A click keeps a wound mainspring from running back, and it needs a pivot.
- The pivot stands on a brass plate 1.5 mm thick, in a reamed 2.00 mm hole. Nothing may stand out below the plate.
- The click is hardened steel, 1.0 mm thick, with a ground bore of 3.00 mm. It must swing freely close above the plate and must not lift off.
- The full spring gives 180 N mm, held at 4.5 mm from the ratchet's axis, so 40 N on the click.
- The click rocks 13 times per turn of the key, dry or with a trace of oil.
- The pivot is fitted from above once the click lies in place. 120 a year.

Turned from C45, the stud is three steps on one axis. The foot is 2.03 mm for the 2.00 mm hole, a press fit, and exactly as long as the plate is thick, so it ends flush below.

The journal is 2.96 mm, 0.04 mm under the click's bore. Its step lands on the plate and stops the pressing. That sets the space under the head to 1.1 mm, and the 1.0 mm click keeps 0.1 mm of play however hard the stud is driven in.

The 4 mm head, 0.75 mm thick, overlaps the bore by 0.5 mm all round. Both ends have a 0.15 mm lead.

The 40 N act about 0.55 mm above the plate: 22 N mm on the 2.03 mm foot is 27 MPa.

The part in FreeCAD (millimetres):

```python
"""Click stud, foot down. z counts from the underside of the box: the plate lies from 22.5 to 24."""

import FreeCAD as App
import Part
from FreeCAD import Vector

PLATE_T = 1.5
UPPER_Z = 22.5
END_PLAY = 0.05
DECK_PLATE = UPPER_Z + PLATE_T
PIVOT = 2
RUN = 0.04
PRESS = 0.03
RATCHET_T = 1
RATCHET_Z = DECK_PLATE + END_PLAY
CLICK_BORE = 3
CLICK_STUD = (UPPER_Z, (PIVOT + PRESS, DECK_PLATE), (CLICK_BORE - RUN, RATCHET_Z + RATCHET_T + END_PLAY), (CLICK_BORE + 1, RATCHET_Z + RATCHET_T + 0.8))


def stepped(sizes, lead=0.15):
    """The half section (r, z) of a turned piece, with a lead-in at both ends."""
    start, *rows = sizes
    line = []
    begin = start
    for d, end in rows:
        line += [(d / 2, begin), (d / 2, end)]
        begin = end
    (r0, z0), (r1, z1) = line[0], line[-1]
    return [(0, z0), (r0 - lead, z0), (r0, z0 + lead), *line[1:-1], (r1, z1 - lead), (r1 - lead, z1), (0, z1)]


def turned(section):
    points = [Vector(r, 0, z) for r, z in section]
    face = Part.Face(Part.makePolygon(points + points[:1]))
    return face.revolve(Vector(0, 0, 0), Vector(0, 0, 1), 360)


result = turned(stepped(CLICK_STUD))
Part.show(result)
```
